- Job: carry two carriages whose driven wheels pinch and push a row of work.
- Datum: the base pad for height; x = 0, y = 0 at the wheels, on the row's centreline. The pad covers x ±105, y 108 to 410, with M12 threads at x ±55 and 10 mm dowels at x 0, all at y 150 and 350.
- The carriages are 176 wide, enter from the front and slide on two 30 mm posts at x ±62, y 208.
- At height 198: the posts' feet. At 220: the top of the drive shaft's 32 x 9 bearing, at y 321.
- At height 850: an M8 set screw from each side, at y 208, which holds its post.
- At height 865: the posts' tops; two screw bosses at x ±57, y 150 (four M6 on 58); a 27 kg gearmotor at y 321 (four M8 on 134).
- Loads: 1,500 N pinch; in a jam, 2,400 N along the row at height 420.
- Room: x -110 to 112, y 100 to 428, height 888.
- Dry place; the foot can be reached only from behind. 40 a year.

Posts, screws and drive shaft must stay parallel while the wheels push, so one casting holds all their seats. It is GJL-300, cast round a foam pattern: at 40 a year that avoids a pattern tool, and the walls need no draft. After stress relief, the seats in roof and shelf are bored and reamed in line.

The form is a channel with 14 mm walls, open in front so that the carriages can enter. It is 182 wide inside, 3 mm more than a carriage on each side. Roof and shelf are 30 thick; the posts stand 22 deep in the shelf.

In a jam the row tips the foot with 2,400 N x 0.42 m = 1,010 N m. Over screw rows 110 apart that is 9.2 kN, or 4.6 kN for each of two M12 screws.

A window 130 x 130 in the rear wall gives access to the foot's screws. Openings of 160 x 150 in the side walls take a lifting sling.

The model, in CadQuery:

```python
"""Feed stand."""

import math
import cadquery as cq

PAD = 420
STAND_W, STAND_Y, STAND_WALL, STAND_FOOT, SHELF_Z, STAND_TOP = 210, (108, 410), 14, 25, 640, 1285
STAND_BOLTS, STAND_DOWELS = [(x, y) for x in (-55, 55) for y in (150, 350)], [(0, 150), (0, 350)]
POSTS = [(-62, 208), (62, 208)]
POST_D = 30
POST_SEAT = 22
GRIP_X = 57
GRIP_Y = 150
CARRIAGE_Y = (115, 255)
GEARBOX_AXIS = 65
GEARBOX_SHIM_T = 1
UPRIGHT_Y, REDUCER_PCD = CARRIAGE_Y[1] + GEARBOX_SHIM_T + GEARBOX_AXIS, 134
BOSS_PCD = 58
BOLT_SPOT = 24
SMALL_BEARING = (15, 32, 9)
PITCH = {6: 1, 8: 1.25}
CLEAR = {12: 13.5}


def ring(d, count, start=45, centre=(0, 0)):
    turns = [math.radians(start + 360 * i / count) for i in range(count)]
    return [(centre[0] + d / 2 * math.cos(t), centre[1] + d / 2 * math.sin(t)) for t in turns]


def rounds(d, span, at):
    """Upright cylinders over a span of heights."""
    low, high = span
    return cq.Workplane("XY", origin=(0, 0, low)).pushPoints(at).circle(d / 2).extrude(high - low)


def tapped(body, m, face, depth, at):
    """Blind threads down from a face. The drill goes three pitches further."""
    body = body.cut(rounds(m, (face - depth, face), at))
    return body.cut(rounds(round(m - PITCH[m], 1), (face - depth - 3 * PITCH[m], face), at))


def side_window(y, z, radius):
    """A rounded opening through both side walls."""
    return (
        cq.Workplane("YZ", origin=(0, sum(y) / 2, sum(z) / 2))
        .rect(y[1] - y[0], z[1] - z[0])
        .extrude(STAND_W, both=True)
        .edges("|X")
        .fillet(radius)
    )


def feed_stand_casting():
    """An iron channel, open to the front, with foot, shelf and roof."""
    front, rear = STAND_Y
    room_w, room_y = STAND_W - 2 * STAND_WALL, rear - STAND_WALL
    storeys = [(PAD + STAND_FOOT - 3, SHELF_Z - 30), (SHELF_Z, STAND_TOP - 30)]
    body = (
        cq.Workplane("XY", origin=(0, (front + rear) / 2, PAD))
        .rect(STAND_W, rear - front)
        .extrude(STAND_TOP - PAD)
        .edges("|Z")
        .fillet(12)
    )
    for low, high in storeys:
        room = (
            cq.Workplane("XY", origin=(0, room_y / 2, low))
            .rect(room_w, room_y)
            .extrude(high - low)
            .edges()
            .fillet(8)
        )
        body = body.cut(room)
    for low, high in storeys:
        body = body.cut(side_window((0, 130), (low + 10, high - 10), 15))
    body = body.cut(side_window((190, 350), (1060, 1210), 30))  # takes the sling

    # the way to the foot's screws
    low, high = PAD + 40, SHELF_Z - 50
    rear_window = (
        cq.Workplane("XZ", origin=(0, rear, (low + high) / 2))
        .rect(130, high - low)
        .extrude(STAND_WALL)
        .edges("|Y")
        .fillet(20)
    )
    body = body.cut(rear_window)
    return body.union(rounds(BOLT_SPOT + 4, (PAD, PAD + STAND_FOOT), STAND_BOLTS))


screws, foot = [(-GRIP_X, GRIP_Y), (GRIP_X, GRIP_Y)], PAD + STAND_FOOT
part = (
    feed_stand_casting()
    .cut(rounds(CLEAR[12], (PAD, foot), STAND_BOLTS))
    .cut(rounds(10, (PAD, foot + 10), STAND_DOWELS))
    .cut(rounds(POST_D, (SHELF_Z - POST_SEAT, STAND_TOP), POSTS))
)
for x, y in POSTS:
    cross_hole = (
        cq.Workplane("YZ", origin=(x, y, STAND_TOP - 15))
        .circle(8 / 2)
        .extrude(math.copysign(STAND_W, x) - x)
    )
    part = part.cut(cross_hole)
part = part.cut(rounds(32, (STAND_TOP - 40, STAND_TOP), screws))
part = tapped(part, 6, STAND_TOP, 13, [p for screw in screws for p in ring(BOSS_PCD, 4, centre=screw)])
part = tapped(part, 8, STAND_TOP, 17, ring(REDUCER_PCD, 4, centre=(0, UPRIGHT_Y)))
part = part.cut(
    rounds(SMALL_BEARING[1], (SHELF_Z - SMALL_BEARING[2], STAND_TOP), [(0, UPRIGHT_Y)])  # seat for a bearing 6002
)
part = part.cut(rounds(26, (SHELF_Z - 30, SHELF_Z), [(0, UPRIGHT_Y)]))

result = part.translate((0, 0, -PAD))
```
